On the drive board of a robot joint, a magnetic ring turns with a thin tube and tells the joint's angle. The tube needs a bearing just above the ring, and this part holds it. Datum is the board's upper face and the tube's axis. The ring is 36 mm across and fills the heights from 4 to 8 mm. The ball bearing, 15 x 24 x 5 mm, goes from 9 to 14 mm. The tube ends at 15 mm, where wires turn into it, so the part may not stand higher. Two M3 x 12 screws, 65 mm apart, pass through the 1.6 mm board into spacers. The board's edge is 37 mm from the axis. In five of the seven joints a bracket for the joint's cap lies over both screws, from 9 to 14 mm height. At the screws it comes no nearer the axis than 28 mm, but its crossbar passes the axis on one side at 19.5 mm. On it, in line with the screws, stand the cap's posts, 14 mm across. Loads are only the tug of the wires, but the ring must run true, and the tube's place varies by a tenth or so. Joints and volume together make 840 a year.

The shape is a small arch: two feet under the screws, two legs, and a 30 mm hub over the ring. I mill it from 6061 bar, with feet and bearing seat cut in one holding, so that the bearing stands square to the board. At 840 a year that is quick work, and no casting tool is needed.

Inside, the arch is free to 19.5 mm from the axis and up to 9 mm height. The turning ring keeps 1.5 mm at its rim and 1 mm above. The legs are 5 mm thick, the arms 8 mm wide. The seat is 23.99 mm, a light press, and a lip with 21 mm bore stops the outer ring at 14 mm.

The tube decides where the bearing belongs. The screw holes are therefore 3.4 mm, and the bridge finds its place on the tube before it is tightened. The feet are 5.5 mm high, which leaves the screws 4.9 mm in the spacers. The screw heads end at 8.5 mm, 0.5 mm under the cap's bracket. The legs stay 1 mm clear of its posts, and the hub 4.5 mm clear of its crossbar. The feet touch the board only beyond 28.5 mm from the axis.

The part in OpenSCAD (millimetres):

```openscad
// Encoder bridge. Holds the wire tube's bearing over the output encoder. It finds its place on the tube before its screws are tightened.

$fn = 96;
eps = 0.01;

BEARING_FIT = 0.01;  // tight on a bearing seat
CLEARANCE = 3.4;  // M3
TUBE_BALL = [24, 5];  // 6802: outer diameter, width
SPACER_CIRCLE = 65;
// heights from the board
BRIDGE_AT = 9;
BRIDGE_H = 15;
BRIDGE_HUB_D = 30;
BRIDGE_W = 8;
BRIDGE_LEG = [19.5, 24.5];  // inner and outer face, from the axis
BRIDGE_FOOT = [2.5, 5.5];  // underside of the leg, top of the foot
BRIDGE_FILLET = 6;

BRIDGE_PAD = (SPACER_CIRCLE - BRIDGE_W) / 2;  // outside this it stands on the board
BRIDGE_LIP = [TUBE_BALL[0] - 3, BRIDGE_AT + TUBE_BALL[1]];  // bore, height


module bridge_outline() {
    offset(r = -BRIDGE_FILLET) offset(delta = BRIDGE_FILLET) {
        hull()
            for (side = [1, -1])
                translate([0, side * SPACER_CIRCLE / 2]) circle(d = BRIDGE_W);
        circle(d = BRIDGE_HUB_D);
    }
}

module bridge_holes() {
    for (side = [1, -1])
        translate([0, side * SPACER_CIRCLE / 2, -1])
            cylinder(d = CLEARANCE, h = BRIDGE_FOOT[1] + 2);
}

// A block across the bridge, from below the board up to height h
module clear_below(length, h) {
    translate([-BRIDGE_HUB_D / 2 - 1, -length / 2, -1])
        cube([BRIDGE_HUB_D + 2, length, h + 1]);
}

module bearing_seat() {
    seat = TUBE_BALL[0] - BEARING_FIT;
    lip = BRIDGE_LIP[0];
    lip_at = BRIDGE_LIP[1];
    rotate_extrude()
        polygon([
            [0, BRIDGE_AT - eps],
            [seat / 2 + 0.3, BRIDGE_AT - eps],
            [seat / 2 + 0.3, BRIDGE_AT],
            [seat / 2, BRIDGE_AT + 0.3],
            [seat / 2, lip_at],
            [lip / 2, lip_at],
            [lip / 2, BRIDGE_H + eps],
            [0, BRIDGE_H + eps]
        ]);
}

module bridge() {
    difference() {
        linear_extrude(BRIDGE_H) bridge_outline();
        clear_below(2 * BRIDGE_PAD, BRIDGE_FOOT[0]);
        clear_below(2 * BRIDGE_LEG[0], BRIDGE_AT);
        for (side = [1, -1])
            translate([-BRIDGE_HUB_D / 2, side * (BRIDGE_LEG[1] + 10) - 10, BRIDGE_FOOT[1]])
                cube([BRIDGE_HUB_D, 20, BRIDGE_H]);
        bearing_seat();
        bridge_holes();
    }
}

bridge();
```
